Splashing water must not enter a robot joint between its cast barrel and its cast cap.

The barrel is Ø118 with a 3 mm wall, and its rim is a flat cut at 15° to square. The cap has a matching flat ledge inside a skirt that leaves 0.3 to 0.4 mm round the barrel. The cap lands on fixed posts, which leave 2 mm between the two flats. As cast, that gap may vary by 0.4 mm either way. Four M3 screws hold the cap.

The seal must survive repeated opening by a technician, at 5 to 40 °C. Yearly need: 12,000.

The gap can be anything from 1.6 to 2.4 mm, and only four small screws close it. Solid rubber thick enough for the widest place would hold the cap off its posts at the narrowest. Closed-cell EPDM foam gives way easily and does not soak up water.

I choose 3 mm sheet. It is squeezed by a third at the nominal gap, and still by a fifth at 2.4 mm.

A round barrel cut at 15° has an oval rim, so the gasket is an oval too: 122.2 x 118 mm outside and 116 x 112 mm inside. It then covers the 3 mm rim exactly and lies flat without being stretched. Flat foam with one outline is die-cut.

The part in CadQuery (millimetres):

```python
"""Large gasket."""

from math import cos, radians
import cadquery as cq

SLANT = 15
GASKET_T = 3


class Large:
    name = "Large"
    barrel_d = 118


LARGE = Large()


def oval(d, plane):
    """What the slanted rim cuts from a barrel of diameter d."""
    return cq.Workplane(plane).ellipse(d / 2 / cos(radians(SLANT)), d / 2)


def gasket_diameters(m):
    return m.barrel_d - 6, m.barrel_d


def make_gasket(m):
    """Drawn at its free thickness, into the rim and the cap that squeeze it."""
    inner, outer = gasket_diameters(m)
    return oval(outer, "XY").extrude(GASKET_T).cut(oval(inner, "XY").extrude(GASKET_T))


result = make_gasket(LARGE)
```
